- One side wall of a hollow tail that carries electrics behind a swivelling press. 40 a year.
- Datum: the press's centre plane (y = 0) and the lower rear corner of its frame; x to the front, z up.
- Frame: the rear edge of a 12 mm side plate, its middle at y = -89, has M5 threads at z = 61 and 237.
- Two cross bars, 32 high, 6 thick and 316 long, lie behind the part at these heights and join it to the opposite wall.
- Outer face of the wall: y = -166.
- Floor and lid: their edges run from (0, 0) to (-563, -144), up to (-590, 159), forward to (-176, 194), and on up to the frame at (0, 258). They have M4 nuts at (-197, -27), (-511, -107), (-212, 168) and (-534, 141).
- Load: the tail weighs about 15 kg, centred 300 mm behind the frame.
- Oil, dust, and quarter turns all day.

The wall must turn a corner, from the frame's rear edge at y = -89 out to y = -166. One sheet of 2 mm DC01 does this: the wall itself, and a lip bent in by 90° that lies against the frame and reaches y = -78.

The tail's moment is 15 x 9.81 x 0.3 = 44 N m. Over the 176 mm between the screws that is 250 N, or 125 N on each side. A bare 2 mm lip would flex under it, so the cross bars lie behind the lip and are welded to it, and the screws clamp both to the frame.

The outline follows floor and lid, so these close against the wall. Four 4.5 mm holes meet their nuts. The lip is 256 high and has two 5.5 mm holes. The wall has no other holes: no cable or tool needs to pass through it, and an open hole would let oil and dust in to the electrics.

The outline is laser-cut, and powder coating follows the welding, so that the seams are covered too.

The part in CadQuery (millimetres):

```python
"""Near tail side."""

from math import atan2, cos, degrees, radians, sin, tan
import cadquery as cq

SHEET = 2
BEND_R = 2
CLEAR = {3: 3.4, 4: 4.5, 5: 5.5, 6: 6.6, 8: 9, 10: 11, 12: 13.5}  # ISO 273


def step(point, angle, along, left=0):
    """The point that lies so far along a heading, and so far to its left."""
    c, s = cos(radians(angle)), sin(radians(angle))
    return (point[0] + along * c - left * s, point[1] + along * s + left * c)


def heading(a, b):
    return degrees(atan2(b[1] - a[1], b[0] - a[0]))


def about(points, origin):
    return [(p[0] - origin[0], p[1] - origin[1]) for p in points]


BODY_Z = 672
BODY_W = 190
PLATE_T = 12
REAR_X = -176
BACK_X = -78
INNER = BODY_W / 2 - PLATE_T
DECK_Z, DECK_SLOPE = 966, 20


def deck(x):
    return (x, DECK_Z + (x - BACK_X) * tan(radians(DECK_SLOPE)))


TAIL_Y, TAIL_LIP = 166, 78
TAIL_ROOT, TAIL_HEEL, TAIL_TIP, TAIL_KNEE = (REAR_X, BODY_Z), (-739, 528), (-766, 831), deck(-352)
LID_ANGLE, PAN_ANGLE = heading(TAIL_TIP, TAIL_KNEE), heading(TAIL_HEEL, TAIL_ROOT)
TAB_HOLE = 23
LID_TABS, PAN_TABS = (-38, -361), (-198, -522)  # back from the knee and from the root
TAIL_SCREW_Z = (733, 909)

LID_POINTS = [step(TAIL_KNEE, LID_ANGLE, s, -TAB_HOLE) for s in LID_TABS]
PAN_POINTS = [step(TAIL_ROOT, PAN_ANGLE, s, TAB_HOLE) for s in PAN_TABS]
TAIL_FOLD = REAR_X - SHEET - BEND_R


def make_near_tail_side():
    """Its origin is on the centre plane, at the lower rear corner of the side plates."""
    fold, top = TAIL_FOLD - REAR_X, deck(TAIL_FOLD)[1] - BODY_Z
    bend_y = SHEET + BEND_R - TAIL_Y
    lip = (
        cq.Workplane("XY")
        .moveTo(0, -TAIL_LIP)
        .lineTo(0, bend_y)
        .tangentArcPoint((fold, -TAIL_Y), relative=False)
        .lineTo(fold - 2, -TAIL_Y)
        .lineTo(fold - 2, SHEET - TAIL_Y)
        .lineTo(fold, SHEET - TAIL_Y)
        .tangentArcPoint((-SHEET, bend_y), relative=False)
        .lineTo(-SHEET, -TAIL_LIP)
        .close()
        .extrude(top - 1)
    )
    corners = [
        (TAIL_FOLD - 2, BODY_Z),
        step(TAIL_ROOT, PAN_ANGLE, -12),
        TAIL_HEEL,
        TAIL_TIP,
        TAIL_KNEE,
        deck(TAIL_FOLD - 4),
        (TAIL_FOLD - 2, BODY_Z + top - 1),
    ]
    web = (
        cq.Workplane("XZ", origin=(0, SHEET - TAIL_Y, 0))
        .polyline(about(corners, TAIL_ROOT))
        .close()
        .extrude(SHEET)
        .edges("|Y and <Z")
        .fillet(3)
    )
    tab_holes = (
        cq.Workplane("XZ", origin=(0, SHEET - TAIL_Y, 0))
        .pushPoints(about(LID_POINTS + PAN_POINTS, TAIL_ROOT))
        .circle(CLEAR[4] / 2)
        .extrude(SHEET)
    )
    screw_holes = (
        cq.Workplane("YZ", origin=(-SHEET, 0, 0))
        .pushPoints([(-INNER - PLATE_T / 2, z - BODY_Z) for z in TAIL_SCREW_Z])
        .circle(CLEAR[5] / 2)
        .extrude(SHEET)
    )
    return lip.union(web).cut(tab_holes).cut(screw_holes)


result = make_near_tail_side()
```
